- Carries a safety laser scanner in a corner of a driverless truck, so that knocks on the hood around it don't shift the scanner's aim.
- Datum: the scanner's upright axis, and the top of a 12.7 mm floor plate.
- The scanner hangs under a carrier plate, whose underside is 194.3 mm up. The carrier is welded to this part.
- The scanner's body reaches 51 mm from the axis. The truck's wall stands 93 mm from it.
- It sees 275°; the blind 85° face the truck.
- The floor plate has two 9 mm holes, 28 mm apart, 70 mm from the axis, for M8 x 30 screws from below.
- Load: 1.2 kg of scanner, and 200 N from a hand at the top.
- 120 a year.

The post may stand only in the scanner's blind sector, between its body and the truck's wall. A flat bar of 50.8 x 19.05 mm, set with its broad side to the scanner, fits there. It leaves 9.5 mm to the scanner and 13 mm to the wall.

Seen from the axis the bar covers 2 x atan(25.4 / 60.5) = 46°, well inside the blind 85°.

Stiffness matters more than strength. With 200 N at the top, across its thin side, the bar bends by 200 x 194³ / (3 x 205,000 x 29,300) = 0.08 mm. The beam's aim hardly moves.

It is sawn to 194.3 mm from mild steel. Two M8 threads in the foot, 19 mm deep in holes of 26 mm, take the screws from below. Seventeen millimetres of each screw engage. Both screws lie within the bar's own outline, so no flange is needed.

The tap sets the depth of the holes. An ordinary M8 tap needs about 6 mm below the last full thread for its run-out. Holes 20 mm deep would end only 2.7 mm beyond the screws, and a screw could jam before its head clamps. At 26 mm the tap has 7 mm, and the full thread goes 1.7 mm past the screw's end.

The part in FreeCAD (millimetres):

```python
"""Scanner post. The scanner's axis is at x = y = 0, and the truck's wall lies toward +y. z = 0 is the ground, 100.7 mm below the top of the floor plate."""

import FreeCAD as App
import Part
from FreeCAD import Vector

T13 = 12.7
GUARD_Z = (88, 120)
SCANNER_POST, SCANNER_REACH, SCANNER_FEET, SCANNER_TOP = (50.8, 19.05), 70, 28, 295  # a post of its own keeps knocks on the hood from the scanner
GUARD_TOP = GUARD_Z[0] + T13

POST_FEET = [(s * SCANNER_FEET / 2, SCANNER_REACH) for s in (-1, 1)]

wide, thick = SCANNER_POST
post = Part.makeBox(wide, thick, SCANNER_TOP - GUARD_TOP, Vector(-wide / 2, SCANNER_REACH - thick / 2, GUARD_TOP))
holes = [Part.makeCylinder(8 / 2, 26, Vector(x, y, GUARD_TOP)) for x, y in POST_FEET]  # M8, tapped 19 deep; the rest is for the tap's run-out
post = post.cut(holes)

result = post
Part.show(result)
```
